When a vacuum interrupter breaks 31.5 kA, its arc throws off hot metal vapour. The thin bellows that seals the moving stem must be screened from it. The screen rides on the stem; depths count down from the underside of the stem's collar.

- Stem: 35.9 mm below the collar, which is 44 mm.
- Bellows: stainless steel, 56 mm outside, ending close under the collar and hanging about 90 mm down with the contacts closed.
- Fixed end shield round the bellows' foot: 91 mm clear inside its rim. The rim lies at depth 61 with the contacts closed and 42.7 with them open.

The stem moves 18.3 mm, at up to 1.5 m/s, 10,000 times. The screen is at the stem's potential and sees a 185 kV impulse, so it may show no sharp edge. It is joined in the furnace and then stays in vacuum. Quantity: 2,400 a year.

The arc burns while the contacts part, so the screen matters most in the open position. A cup 39 mm deep then ends 3.7 mm above the fixed shield's rim, and together they hide nearly the whole bellows.

The cup is spun from 1 mm 304L, which brazes to the bellows and shrinks with it. Its 36 mm hole fits the stem, and its base lies against the collar. The wall is 63 mm inside and leaves 3.5 mm round the bellows.

The rim is rolled over on a 2.5 mm radius, which gives the mouth a round edge. It has to roll outward: rolled inward, it would narrow the mouth to 53 mm and foul the 56 mm bellows. Outward it measures 75 mm, which still leaves 8 mm all round inside the fixed shield.

The roll ends after 200°, with the sheet's cut end on the outside of the cup, looking back toward the collar. Left square, that end would show a sharp edge: its outer corner would stand in the field on a diameter of 74.6 mm. Both its corners therefore have a radius of 0.4 mm, which leaves 0.2 mm of flat between them. They are polished on the cup before its rim is rolled.

The part in FreeCAD (millimetres):

```python
"""Bellows shield, drawn mouth up: z = 0 lies against the stem's collar, and Z is the depth below it."""

from math import cos, radians, sin

import FreeCAD as App
import Part
from FreeCAD import Vector


def pol(centre, radius, angle):
    return centre + Vector(radius * cos(radians(angle)), 0, radius * sin(radians(angle)))


STEM_D = 36
SHIELD_T = 1
SHIELD_R = 32  # to the middle of the sheet
RIM_Z = 36
BEND_R = 3
CURL_R = 2.5
CURL_TURN = 200
EDGE_R = 0.4  # on both corners of the cut end, polished before the rim is rolled

bend = Vector(SHIELD_R - SHIELD_T / 2 - BEND_R, 0, SHIELD_T + BEND_R)
bend_outer = [pol(bend, BEND_R + SHIELD_T, angle) for angle in (-90, -45, 0)]
bend_inner = [pol(bend, BEND_R, angle) for angle in (0, -45, -90)]

# The rim is rolled out; its cut end lies on the outside of the cup, and has both corners rounded.
curl = Vector(SHIELD_R + CURL_R, 0, RIM_Z)
cut = 180 - CURL_TURN


def cut_corner(face_r, way):
    """The round from a face of the rolled sheet, at radius face_r, to the cut end: way 1 for the outer face, -1 for the inner."""
    reach = face_r - way * EDGE_R
    centre = pol(pol(curl, (reach**2 - EDGE_R**2) ** 0.5, cut), EDGE_R, cut + 90)
    on_face = curl + (centre - curl) * (face_r / reach)
    on_cut = pol(centre, EDGE_R, cut - 90)
    middle = centre + (on_face + on_cut - centre * 2).normalize() * EDGE_R
    return [on_face, middle, on_cut]


cut_inner = cut_corner(CURL_R - SHIELD_T / 2, -1)
cut_outer = cut_corner(CURL_R + SHIELD_T / 2, 1)[::-1]
turns = (180, 180 - CURL_TURN / 2)
curl_inner = [*(pol(curl, CURL_R - SHIELD_T / 2, angle) for angle in turns), cut_inner[0]]
curl_outer = [cut_outer[2], *(pol(curl, CURL_R + SHIELD_T / 2, angle) for angle in reversed(turns))]

bore_bottom = Vector(STEM_D / 2, 0, 0)
bore_top = Vector(STEM_D / 2, 0, SHIELD_T)

profile = Part.Wire([
    Part.LineSegment(bore_bottom, bend_outer[0]).toShape(),
    Part.Arc(*bend_outer).toShape(),
    Part.LineSegment(bend_outer[2], curl_inner[0]).toShape(),
    Part.Arc(*curl_inner).toShape(),
    Part.Arc(*cut_inner).toShape(),
    Part.LineSegment(cut_inner[2], cut_outer[0]).toShape(),
    Part.Arc(*cut_outer).toShape(),
    Part.Arc(*curl_outer).toShape(),
    Part.LineSegment(curl_outer[2], bend_inner[0]).toShape(),
    Part.Arc(*bend_inner).toShape(),
    Part.LineSegment(bend_inner[2], bore_top).toShape(),
    Part.LineSegment(bore_top, bore_bottom).toShape(),
])

result = Part.Face(profile).revolve(Vector(0, 0, 0), Vector(0, 0, 1), 360)
Part.show(result)
```
